On top of a helicopter servo sits the arm that turns its torque into a pull on the swashplate. Please design it, for 20,000 servos a year with one each.

It goes on an aluminium shaft with a 25-tooth V spline, 5.9 mm over the crests, 5.3 mm at the roots and 3.8 mm long, tapped M3 in the end. An M3 x 6 screw with a 5.2 mm head, 1.8 mm high, holds it down. The case's top lies 0.6 mm under the foot of the spline.

Ball links with 2 mm thread-forming screws must fit on any of four sides, 7.5 mm from the axis. A link pulls with 180 N at stall (1.35 N m) and 45 N for good, in both directions. There may be no play on the spline.

Keep it within 25 mm across and 7.5 mm above the spline's foot, screw included. It must be light.

Links on four sides suggest a round disc: it is equally stiff every way and can be fitted in any position. It is 21 mm across and 2 mm thick, in PA6, which takes thread-forming screws well. Each side has a 1.6 mm hole at 7.5 mm and two more, 3.5 mm to either side.

A 2 mm screw presses on the hole with 180 / (2 x 2) = 45 MPa at stall. The ball's centre also stands above the disc. At some 3 mm, and with a foot of 2 mm radius, the pull tips the ball and draws on the screw with 180 x 3 / 2 = 270 N, which is 270 / (3.14 x 2 x 2) = 21 MPa of shear in the nylon thread. Both are high for nylon and have to be tested, with the ball link in place; the lasting load is a quarter of it.

The disc sits on a 9.4 mm hub, blended into it by 0.8 mm. The socket is 0.04 mm tight, which takes out the play. PA6 grows by about 0.6% as it takes up moisture from the air; that is 5.9 x 0.006 = 0.035 mm here, nearly all of the press. So the mould is cut to leave 0.04 mm on conditioned horns, and they are conditioned before they are gauged and fitted. If all 25 teeth share the torque, they see 1,350 / (2.8 x 25 x 0.3 x 3.2) = 20 MPa.

The screw head lies in a recess and clamps 1.2 mm of nylon against the shaft's end. A raised collar with eight gussets surrounds it. The top of the screw is 6.8 mm above the spline's foot.

CAD program (CadQuery, mm):

```python
"""Horn."""

from math import cos, radians, sin, tan
import cadquery as cq

EDGE_R = 0.2
HORN_THREAD = 3
SPLINE_TEETH, SPLINE_D, SPLINE_ROOT_D, SPLINE_LAND = 25, 5.9, 5.3, 2  # crest and root are so many degrees wide
SPLINE_Z = 37.2
SHAFT_TOP_Z = 41
SPLINE_PRESS = 0.04  # the horn's socket is so much smaller
HORN_D, HORN_T, HORN_H, HUB_D, HUB_R = 21, 2, 6, 9.4, 0.8
HORN_HOLE_D, HORN_HOLE_R, HORN_HOLE_PITCH = 1.6, 7.5, 3.5
HORN_COLLAR_D, HORN_COLLAR_H = 7.1, 0.5
HORN_RECESS_D, HORN_RECESS_H = 6.1, 1
GROOVE_D, GROOVE_H, GUSSET_W, GUSSETS = 9.2, 0.3, 0.5, 8


def lean(height, angle):
    return height * tan(radians(angle))


HORN_Z = SPLINE_Z


def spline_corners(press=0):
    """The first gap lies on +X."""
    pitch, half = 360 / SPLINE_TEETH, SPLINE_LAND / 2
    tooth = [(SPLINE_ROOT_D, half), (SPLINE_D, pitch / 2 - half), (SPLINE_D, pitch / 2 + half), (SPLINE_ROOT_D, pitch - half)]
    return [((d - press) / 2 * cos(radians(k * pitch + turn)), (d - press) / 2 * sin(radians(k * pitch + turn)))
            for k in range(SPLINE_TEETH) for d, turn in tooth]


def disc(d, z, height):
    return cq.Workplane("XY", origin=(0, 0, z)).circle(d / 2).extrude(height)


under = HORN_H - HORN_T
horn = (
    disc(HORN_D, under, HORN_T)
    .faces(">Z").edges().fillet(EDGE_R)
    .union(cq.Workplane(obj=cq.Solid.makeCone(HUB_D / 2, HUB_D / 2 + lean(under, 2), under)))
)
horn = horn.edges(
    cq.selectors.BoxSelector((-HUB_D, -HUB_D, under - 0.1), (HUB_D, HUB_D, under + 0.1), boundingbox=True)
).fillet(HUB_R)

# Collar round the screw, in a shallow groove, with gussets
horn = horn.cut(disc(GROOVE_D, HORN_H - GROOVE_H, GROOVE_H))
horn = horn.union(disc(HORN_COLLAR_D, HORN_H - GROOVE_H, GROOVE_H + HORN_COLLAR_H))
inner, outer = HORN_COLLAR_D / 2 - 0.1, GROOVE_D / 2 + 0.1
gusset = (
    cq.Workplane("XZ")
    .polyline([(inner, under), (outer, under), (outer, HORN_H), (inner, HORN_H + HORN_COLLAR_H)])
    .close()
    .extrude(GUSSET_W / 2, both=True)
)
for k in range(GUSSETS):
    horn = horn.union(gusset.rotate((0, 0, 0), (0, 0, 1), 360 / GUSSETS * k))
horn = horn.cut(disc(HORN_RECESS_D, HORN_H - HORN_RECESS_H, HORN_T))

# Spline socket, screw hole and four groups of three holes for ball links
horn = horn.cut(cq.Workplane("XY").polyline(spline_corners(SPLINE_PRESS)).close().extrude(SHAFT_TOP_Z - HORN_Z))
horn = horn.cut(cq.Workplane(obj=cq.Solid.makeCone(SPLINE_D / 2 + 0.2, SPLINE_ROOT_D / 2 - 0.05, 0.5)))
horn = horn.cut(disc(HORN_THREAD + 0.2, 0, HORN_H))
holes = [
    point
    for r in (-HORN_HOLE_R, HORN_HOLE_R)
    for t in (-HORN_HOLE_PITCH, 0, HORN_HOLE_PITCH)
    for point in ((r, t), (t, r))
]
horn = horn.cut(
    cq.Workplane("XY", origin=(0, 0, under)).pushPoints(holes).circle(HORN_HOLE_D / 2).extrude(HORN_T)
)

result = horn
```
